Two pivots in each pair of locking pliers use this pin, so 100,000 are needed a year. At each, an 8 mm thick hardened jaw swings between two 2 mm steel walls that measure 12.4 mm across the outside; all the holes are 5 mm.

The pin must hold the walls together for the tool's life without pinching the jaw, which has 0.4 mm of side play. The worse of the two pivots carries 3,050 N across the pin, shared by both walls. The outside is touched by bare hands and gets damp, and the pin goes in through parts that are already hardened and plated.

A permanent pivot fitted through finished parts suits a rivet. It is cold headed from 23MnB4 and left soft, so that the second head can be formed at assembly without cracking.

The shank is 4.9 mm, which gives 0.1 mm of play in the holes. Loaded in double shear, it sees 3,050 / (2 x 18.9) = 81 MPa, low enough for soft steel. Both heads are domes, 8 mm across and 2.5 mm high, smooth to the hand and overlapping the hole by 1.5 mm all round.

They must close on the walls at 12.4 mm, but the riveting force would bend the 2 mm walls in and pinch the jaw. So a forked 0.2 mm shim goes on each side of the jaw while the second head is formed by orbital riveting, which swells the shank little; with the shims pulled out, the jaw is free. A second head holds about 71 mm³, which takes 3.8 mm of extra shank before setting. Nickel plating keeps off the damp, except on the second head, where it cracks as the shank spreads from 4.9 to 8 mm; that head is wiped with oil after setting, and again in use.

CAD program (CadQuery, mm):

```python
"""Jaw rivet."""

import math

import cadquery as cq

SHEET = 2
MOVING_JAW_T = 8
SIDE_PLAY = 0.4
WIDE = MOVING_JAW_T + SIDE_PLAY + 2 * SHEET  # across the outside of the walls
JAW_RIVET = (5, 8, 2.5, WIDE)
RIVET_PLAY = 0.1


def make_rivet(hole, head_d, head_h, grip):
    shank_r = (hole - RIVET_PLAY) / 2
    top = grip / 2 + head_h
    # domed head: sphere radius and the middle of its arc
    dome_r = (head_d**2 / 4 + head_h**2) / (2 * head_h)
    angle = math.atan2(head_h, head_d / 2)
    mid_x = dome_r * math.sin(angle)
    mid_z = top - dome_r + dome_r * math.cos(angle)
    return (
        cq.Workplane("XZ")
        .moveTo(0, -top)
        .threePointArc((mid_x, -mid_z), (head_d / 2, -grip / 2))
        .lineTo(shank_r, -grip / 2)
        .lineTo(shank_r, grip / 2)
        .lineTo(head_d / 2, grip / 2)
        .threePointArc((mid_x, mid_z), (0, top))
        .close()
        .revolve(360, (0, 0, 0), (0, 1, 0))
    )


result = make_rivet(*JAW_RIVET)
```
